We need the end wall of a food blender's trough, at the end without the motor. Sizes are in mm, heights from the machine's underside, widths from its centre line.

The trough, a U of 6 mm sheet 1,079 wide outside, meets the inner face. It is rounded about a point 780 up and open at 1,440. Its side rims reach 615.5 out. A 100 shaft passes through at 780. Its seal box sits outside on four M12 studs on a 165 circle, at 45°. Two gussets, 488 apart, and a flat top rim join the outer face.

In transit, lag screws 12 thick hold the machine to timber at ±535, 38 outside the wall. Later, legs bolt on with M16 at ±577.5, at heights 45, 275 and 505. One leg may carry half of 3,107 kg, 15.2 kN. Salt powder must find no crevice. Thirty a year.

The wall has to close the trough, hold the seal and stand on timber or on legs. One 10 mm plate of 316L does all three; 304 would pit under damp salt. The trough and the ends of the seal's studs meet the same salt, so their designers are asked for 316L too, and the welds' filler is 316L. The plate is laser-cut and folded, since thirty a year pay for no die.

The lower edge folds outward into a 64 mm foot, which gives the lag screws a seat without a welded corner. At 1,245 mm wide, the plate stands 7 mm past each side rim and leaves room for the weld. The shaft's hole is 104 mm, so it clears the shaft by 2 mm all round.

The leg holes lie outside the trough's curve, so bolts pass right through. One leg's three M16 press on their holes with 15,200 / (3 × 16 × 10) = 32 MPa.

The foot's holes and the lowest leg holes are drilled after folding, because the bend would distort them. The foot's outer corners are cut off at a slant. Square outer edges would cut hands, so those left open after welding have 0.4 mm ground off at 45°; the model notes this and draws them square.

The model, in CadQuery:

```python
"""Idle end plate, of stainless steel 316L. Origin under the outer face; the foot points to +y."""

import cadquery as cq

SIDES = (-1, 1)
CLEAR = {3: 3.4, 4: 4.5, 5: 5.5, 6: 6.6, 8: 9, 10: 11, 12: 13.5, 16: 17.5, 20: 22, 24: 26}
PLATE = 10  # thickness of the wall and its foot
EDGE_BREAK = 0.4  # ground at 45 degrees off the outer edges left open after welding; drawn square
END_W, END_H, AXIS_H = 1245, 1440, 780
FOOT_OUT, FOOT_BEND, FOOT_CORNER = 64, 15, 75
FOOT_HOLE_X, FOOT_HOLE_OUT = 535, 38
SHAFT_HOLE = 104
LEG_HOLE_IN, LEG_HOLE_H = 45, (45, 275, 505)  # from the end plate's edge, and above its foot's underside
STUD_PCD = 165

half = END_W / 2

plate = (
    cq.Workplane("YZ")
    .polyline([(-PLATE, 0), (FOOT_OUT, 0), (FOOT_OUT, PLATE), (0, PLATE), (0, END_H), (-PLATE, END_H)])
    .close()
    .extrude(half, both=True)
    .edges(cq.selectors.NearestToPointSelector((0, 0, PLATE)))
    .fillet(FOOT_BEND)
    .edges(cq.selectors.NearestToPointSelector((0, -PLATE, 0)))
    .fillet(FOOT_BEND + PLATE)
)

foot_corners = (
    cq.Workplane("XY")
    .polyline([(half, FOOT_BEND + 2), (half, FOOT_OUT), (half - FOOT_CORNER, FOOT_OUT)])
    .close()
    .extrude(PLATE)
    .mirror("YZ", union=True)
)
foot_holes = (
    cq.Workplane("XY")
    .pushPoints([(s * FOOT_HOLE_X, FOOT_HOLE_OUT) for s in SIDES])
    .circle(CLEAR[16] / 2)
    .extrude(PLATE)
)

shaft_hole = cq.Workplane("XZ", origin=(0, 0, AXIS_H)).circle(SHAFT_HOLE / 2).extrude(PLATE)
stud_holes = (  # M12 for the seal's studs, welded flush inside
    cq.Workplane("XZ", origin=(0, 0, AXIS_H))
    .polarArray(STUD_PCD / 2, 45, 360, 4)
    .circle(12 / 2)
    .extrude(PLATE)
)
leg_holes = (
    cq.Workplane("XZ")
    .pushPoints([(s * (half - LEG_HOLE_IN), h) for s in SIDES for h in LEG_HOLE_H])
    .circle(CLEAR[16] / 2)
    .extrude(PLATE)
)

result = (
    plate.cut(foot_corners)
    .cut(foot_holes)
    .cut(shaft_hole)
    .cut(stud_holes)
    .cut(leg_holes)
)
```
